This shaft links a model submarine's motor to its impeller, through the flooded stern. Distances are forward from the impeller's front face, in mm.

- Impeller: 8 long. An M4 thread fills its rear 6; a 5.2 recess, 2 deep, is in front. A 2 mm lock nut sits behind. The impeller is adjusted by ±1 along the thread.
- Tail bush, bore 5: from 1.2 to 14.2.
- Lip seal for 5 mm: 234.7 to 237.7.
- Front bush, bore 5: 238 to 246.
- Coupling, bore 5: 247.2 to its bottom at 258.2, with an M3 set screw at 252.2.
- Torque 0.03 N m running, 0.13 N m stalled; 8,500 rpm free, dry.
- The shaft must be held from astern while the impeller is set.

Whirling settles the diameter. Between the bushes' middles lie 234 mm, and a 4.95 mm steel shaft whirls there at about 10,400 rpm, safely over 8,500. A 4 mm shaft would whirl right at the free speed.

Stainless 316 bar stands in water without rusting under the seal. Both ends are turned, then the outside is ground for seal and bushes, with 0.05 mm of play in their bores.

The shoulder lies midway in the impeller's recess, so the impeller can move 1 mm either way. Behind it come a relief of 3 mm diameter and M4 thread, 11 mm in all, enough for impeller and nut. The relief is the weakest section: 16 × 130 / (π × 3³) = 25 MPa at stall.

At the front a flat 9 long and 0.5 deep takes the set screw, so its burr can't jam the shaft in the coupling. A slot 1 wide and 1.5 deep in the rear end takes a screwdriver.

The model, in build123d:

```python
"""Propeller shaft. The shoulder is at z = 0, 1 mm behind the impeller's front face, the impeller's M4 end below it.

HUB_AFT and the names ending in _X are distances forward from the pump jet's exit, which lies 23.8 mm behind that face.
"""

from build123d import *

M4_INSERT_L = 6
END_PLAY = 0.2
HUB_AFT = 26
TAIL_FLANGE_T = 1
IMPELLER_L = 8
WASHER = (5.3, 10, 1)  # thrust washer: bore, outside, thickness
IMPELLER_X = HUB_AFT - TAIL_FLANGE_T - WASHER[2] - END_PLAY
SHAFT_X = IMPELLER_X - (IMPELLER_L - M4_INSERT_L) / 2  # the shaft's shoulder lies midway in the hub's recess: the impeller can be set 1 mm either way
SHAFT_D = 4.95
SHAFT_THREAD = 4
SHAFT_THREAD_L = 11
SHAFT_CHAMFER = 0.5
SHAFT_FLAT_L, SHAFT_FLAT_DEPTH = 9, 0.5
SHAFT_SLOT_W, SHAFT_SLOT_DEPTH = 1, 1.5  # a screwdriver holds the shaft while the impeller is set or taken off
COUPLING_X = 271
COUPLING_DEEP = 11
SHAFT_L = COUPLING_X + COUPLING_DEEP - SHAFT_X  # it bottoms in the coupling
LOW = (Align.CENTER, Align.CENTER, Align.MIN)
HIGH = (Align.CENTER, Align.CENTER, Align.MAX)


def outline(points, plane=Plane.XY):
    """A face inside straight lines."""
    with BuildSketch(plane) as sketch:
        with BuildLine():
            Polyline(*points, close=True)
        make_face()
    return sketch.sketch


SHAFT_RELIEF = (3, 1.2)  # diameter and width

r, thread, neck = SHAFT_D / 2, SHAFT_THREAD / 2, SHAFT_RELIEF[0] / 2
with BuildPart() as shaft:
    revolve(outline([(0, -SHAFT_THREAD_L), (thread - 0.5, -SHAFT_THREAD_L), (thread, 0.5 - SHAFT_THREAD_L), (thread, -SHAFT_RELIEF[1]), (neck, -SHAFT_RELIEF[1]), (neck, 0),
                     (r - 0.15, 0), (r, 0.5), (r, SHAFT_L - SHAFT_CHAMFER), (r - SHAFT_CHAMFER, SHAFT_L), (0, SHAFT_L)], Plane.XZ), Axis.Z)
    with Locations((0, r - SHAFT_FLAT_DEPTH + 1, SHAFT_L)):
        Box(SHAFT_D, 2, SHAFT_FLAT_L, align=HIGH, mode=Mode.SUBTRACT)  # for the coupling's set screw
    with Locations((0, 0, -SHAFT_THREAD_L)):
        Box(SHAFT_D, SHAFT_SLOT_W, SHAFT_SLOT_DEPTH, align=LOW, mode=Mode.SUBTRACT)

result = shaft.part
```
